- Lid of a flow cell's sheath chamber. It brings in the sample capillary, lets trapped air out and passes on the vibration that breaks the jet into drops.
- Datum: centre of the underside; z up, y to the rear.
- Cell body below: 34 mm across, chamber bore 8 mm. An O-ring, 11 mm outside, lies in the body's recess and seals on the lid. M3 threads at (±9.5, ±9.5).
- Capillary: 1.59 mm, straight down the axis, held by a 1/4-28 flat-bottom fitting on top.
- Purge hose: a second such fitting, pointing to the rear. Both need ports 7 mm deep.
- Piezo ring: 20 mm outside, 12.4 mm inside, 3 mm thick, bonded on top round the axis; driven at up to 100 kHz.
- Pressure: 5.2 bar.
- The liquid carries up to 200 V and must stay insulated.
- Flushed with saline, bleach and 70% ethanol.
- 200 a year.

Charged liquid, bleach and ethanol together point to PEEK: it insulates and withstands all three. Most of the shape is round, so I turn it from both ends, then mill the purge port and drill the rest.

The disc is 34 mm across and 10 mm thick. The purge port lies in its side, on a small flat, with 1.8 mm of wall above and below the thread. From there a passage leads to a 2 mm hole in the underside, 3 mm off the axis. It opens at the chamber's ceiling, right at the edge of the 8 mm bore, where air collects.

A 12 mm boss rises 8 mm above the disc. It lifts the capillary's port clear of the purge port and centres the piezo ring. A 1.65 mm bore guides the capillary.

Pressure lifts the cap with 0.52 x π/4 x 11² = 49 N, or 12 N for each of four M3 screws. Their heads clear the piezo ring by 0.7 mm.

CAD program (build123d, mm):

```python
"""Cell cap. The purge port lets the air out at the chamber's ceiling."""

from build123d import *

CELL_D = 34
CELL_CAP = 10
STACK = [(a * 9.5, b * 9.5) for a in (-1, 1) for b in (-1, 1)]
PORT_D = 6.35
PORT_DEEP = 7
CAPILLARY_HOLE = 1.65
SUB = Mode.SUBTRACT
WAYS = {"+x": (1, 0, 0), "-x": (-1, 0, 0), "+y": (0, 1, 0), "-y": (0, -1, 0), "+z": (0, 0, 1), "-z": (0, 0, -1)}


def seats(way, level, spots=((0, 0),), about=(0, 0)):
    """Places on a face that looks along way; spots give the two other coordinates."""
    k = "xyz".index(way[1])
    points = [[u + about[0], v + about[1]] for u, v in spots]
    return [Plane((*p[:k], level, *p[k:]), (0, 1, 0) if k == 0 else (1, 0, 0), WAYS[way]).location for p in points]


def seat(way, level, spot=(0, 0)):
    return seats(way, level, [spot])[0]


def block(x0, x1, y0, y1, z0, z1, r=0, axis=Axis.Z, mode=Mode.ADD):
    solid = Solid.make_box(x1 - x0, y1 - y0, z1 - z0, Plane((x0, y0, z0)))
    add(solid.fillet(r, solid.edges().filter_by(axis)) if r else solid, mode=mode)


def pocket(*sizes):
    block(*sizes, mode=SUB)


def bore(places, d, depth):
    with Locations(places):
        Cylinder(d / 2, depth, align=(Align.CENTER, Align.CENTER, Align.MAX), mode=SUB)


def outline(*corners):
    """A face from corners (u, v) or (u, v, radius)."""
    with BuildSketch() as sketch:
        Polygon(*[c[:2] for c in corners], align=None)
        for u, v, r in (c for c in corners if len(c) == 3):
            fillet(sketch.vertices().sort_by_distance((u, v, 0))[0], r)
    return sketch.face()


def turned(*corners):
    """A round piece from its half section (r, z)."""
    with BuildPart() as piece:
        revolve(Plane.XZ * outline(*corners), Axis.Z)
    return piece.part


top, r = CELL_CAP + 8, CELL_D / 2
with BuildPart() as cap:
    add(turned((CAPILLARY_HOLE / 2, 0), (CELL_D / 2, 0), (CELL_D / 2, CELL_CAP), (6, CELL_CAP), (6, top), (PORT_D / 2, top), (PORT_D / 2, top - PORT_DEEP), (CAPILLARY_HOLE / 2, top - PORT_DEEP)))
    bore(seats("+z", CELL_CAP, STACK), 3.4, CELL_CAP)
    pocket(-r, r, r - 1, r, 0, CELL_CAP)
    bore(seat("+y", r - 1, (0, CELL_CAP / 2)), PORT_D, PORT_DEEP)
    bore(seat("+y", r - 1, (0, CELL_CAP / 2)), 1.5, r - 3.5)
    bore(seat("-z", 0, (0, 3)), 2, CELL_CAP / 2 + 1)

result = cap.part
```
